Between the two hollow halves of a robot's arm lies a plate that runs on past them and carries a sponge hand. Datum: the arm's pivot axis and the plate's mid-plane.

- The halves' faces are 4 mm apart. They are 24 mm wide at the bend, plus a 3 mm flange along each side.
- Four 6 mm spigots enter from one half: 24 and 38 mm ahead of the pivot, and 22° and 55° round a bend of radius 48 that starts 68 mm ahead.
- Nothing may come within 14 mm ahead of the pivot, where the servo sits.
- The halves end 74° round the bend. The hand is a 63 mm ball centred at 96°. Its stretchy bore, 25 mm wide and 38 mm deep, is glued on.
- Force at the hand: 5 N in any direction.
- Left and right arms are mirror images; one part for both is wanted. 40 a year.

A flat plate that is the same on both faces can be turned over for the other arm, so one PETG print serves both. It lies flat on the bed, with its layers along the arm.

The tang runs to 100° round the bend, just past the ball's centre, so the hand is held through its middle. The tang is 26 mm wide and stretches the 25 mm bore. With 5 N up or down at the ball's centre, 18 mm beyond the halves, the stress is 5 × 18.3 / (26 × 4² / 6) = 1.3 MPa.

The four holes are 6.6 mm, with a lead-in on both faces because the spigots may come from either side. The plate starts 15 mm ahead of the pivot, and at the bend its edge lies 2 mm inside the flanges. A slot 30 × 12 mm is cut between the second and third holes.

CAD program (CadQuery, mm):

```python
"""Arm core. The same on both arms, turned over. Its tang carries the hand."""

import math
import cadquery as cq

SIDES = (1, -1)
PLAY = 0.3
CORE_T = 4
ARM_EDGE = 2
ARM_ROOT_R, ARM_HALF_W, ARM_STRAIGHT, ELBOW_R = 8.5, 12, 68, 48
CORE_BEND = 100
ARM_START = 15
CORE_PROUD = 1
LINK_SCREWS = (24, 38)
ELBOW_SCREWS = (22, 55)
SPIGOT_D = 6


def polar(radius, angle):
    return radius * math.cos(math.radians(angle)), radius * math.sin(math.radians(angle))


def round_elbow(angle, out=0):
    """A point on the right arm's bend."""
    x, y = polar(ELBOW_R + out, -angle)
    return x - ELBOW_R, y - ARM_STRAIGHT


ARM_SCREWS = [(0, -along) for along in LINK_SCREWS] + [round_elbow(angle) for angle in ELBOW_SCREWS]

# The right arm from above: it widens along the straight, then curves inward.
root, half = ARM_ROOT_R + CORE_PROUD, ARM_HALF_W + CORE_PROUD
start_half = root + (half - root) * ARM_START / ARM_STRAIGHT

core = (
    cq.Workplane("XY")
    .moveTo(-start_half, -ARM_START)
    .lineTo(*round_elbow(0, -half))
    .threePointArc(round_elbow(CORE_BEND / 2, -half), round_elbow(CORE_BEND, -half))
    .lineTo(*round_elbow(CORE_BEND, half))
    .threePointArc(round_elbow(CORE_BEND / 2, half), round_elbow(0, half))
    .lineTo(start_half, -ARM_START)
    .close()
    .extrude(CORE_T / 2, both=True)
    .edges("|Z")
    .filter(lambda e: e.Center().x < -ELBOW_R)
    .fillet(ARM_EDGE + 1)
)

# Spigot holes, countersunk from both faces
spigot_hole_d = SPIGOT_D + 2 * PLAY
for s in SIDES:
    face = cq.Plane(origin=(0, 0, s * CORE_T / 2), xDir=(1, 0, 0), normal=(0, 0, s))
    core = (
        core.copyWorkplane(cq.Workplane(face))
        .pushPoints([(x, s * y) for x, y in ARM_SCREWS])
        .cskHole(spigot_hole_d, spigot_hole_d + 2 * PLAY, 90, depth=CORE_T / 2)
    )

slot = (
    cq.Workplane("XY")
    .center(0, (-LINK_SCREWS[1] - ARM_STRAIGHT) / 2 - 9)
    .slot2D(ARM_STRAIGHT - LINK_SCREWS[1], ARM_HALF_W, 90)
    .extrude(CORE_T, both=True)
)

result = core.cut(slot)
```
